A glass manipulator's front axle slides sideways on two 40 mm bars, and two of these brackets hold the bars to the chassis. Take the lower bar's axis as datum. The upper bar is 172 mm above it, and both run 56 ahead of an 8 mm chassis plate, which is backed by a box up to 108 high. The bars slide in bought flanged bushes: 44 outside, 24 long under a 2 mm flange.

Each bracket is centred 147.5 from the machine's middle, and the moving axle frame comes in to 162. Between the bars, 84 above the datum, an actuator's lugs of 20 mm radius about the bars' plane pass through the bracket. With their bolt and the end of the actuator's motor, they need the heights from 46 to 131 free. At worst one bracket takes 16 kN upward from the axle, 182 ahead of the bars. It must resist mud and rain. Yearly need: 300.

The axle's push lies 182 mm ahead of the bars, so it also tries to turn the pair: 16 × 182 / 172 = 17 kN fore and aft at each bar. That force sizes the bracket.

It is cut from 25 mm S355, which takes the bush's 24 mm body. Each eye has a 40 mm radius round a 44 mm seat, leaving an 18 mm wall. Between the eyes the plate is cut back to a spine 32 deep, 4 mm clear of the actuator's lugs. The cut's 12 mm corners stay clear of the lugs and their bolt.

The upper bar stands 64 above the backed part of the chassis plate. A spine 24 deep would make 32 there together with the plate: 17,000 × 64 / (25 × 32² / 6) = 255 MPa, against a yield of 345 at this thickness. The upper bar's half of the upward push would add 90 MPa in bending and 10 in direct pull: 355 in all, which is past yield. The plate's width beyond 25 mm isn't counted and takes some of that off, but it can't be relied on for a margin.

So the spine is 32 deep. With the plate that is 40 deep, and the same sums give 163 + 53 + 8 = 224 MPa. This section is to be tested.

Laser cutting gives the outline. The seats are bored in line with the other bracket's after welding, or the bars would bind.

CAD program (FreeCAD, mm):

```python
"""Shift bracket, from the side: x runs to the rear and y up, and the lower bar's axis lies at (182, 186)."""

import math
import FreeCAD as App
import Part
from FreeCAD import Vector

BASE_X = 246
FRAME_T = 8
BAR_X = 182
BAR_Z = (186, 358)
BAR_BUSH = (40, 44, 26, 53, 2)
BRACKET_T, BRACKET_R, BRACKET_SPINE = 25, 40, 32


def make_shift_bracket():
    back, low, high = BASE_X - FRAME_T, BAR_Z[0] - BRACKET_R, BAR_Z[1] + BRACKET_R
    spine = back - BRACKET_SPINE
    bottom = -BRACKET_T / 2
    r = 12
    inner_low, inner_high = BAR_Z[0] + BRACKET_R, BAR_Z[1] - BRACKET_R
    bend = r * (1 - math.sqrt(0.5))

    def at(x, y):
        return Vector(x, y, bottom)

    edges = [
        Part.LineSegment(at(back, low), at(back, high)),
        Part.LineSegment(at(back, high), at(BAR_X, high)),
        Part.Arc(at(BAR_X, high), at(BAR_X - BRACKET_R, BAR_Z[1]), at(BAR_X, inner_high)),
        Part.LineSegment(at(BAR_X, inner_high), at(spine - r, inner_high)),
        Part.Arc(at(spine - r, inner_high), at(spine - bend, inner_high - bend), at(spine, inner_high - r)),
        Part.LineSegment(at(spine, inner_high - r), at(spine, inner_low + r)),
        Part.Arc(at(spine, inner_low + r), at(spine - bend, inner_low + bend), at(spine - r, inner_low)),
        Part.LineSegment(at(spine - r, inner_low), at(BAR_X, inner_low)),
        Part.Arc(at(BAR_X, inner_low), at(BAR_X - BRACKET_R, BAR_Z[0]), at(BAR_X, low)),
        Part.LineSegment(at(BAR_X, low), at(back, low)),
    ]
    profile = Part.Face(Part.Wire([edge.toShape() for edge in edges]))
    bracket = profile.extrude(Vector(0, 0, BRACKET_T))
    for z in BAR_Z:
        bracket = bracket.cut(Part.makeCylinder(BAR_BUSH[1] / 2, BRACKET_T + 2, Vector(BAR_X, z, bottom - 1)))
    return bracket


result = make_shift_bracket()
Part.show(result)
```
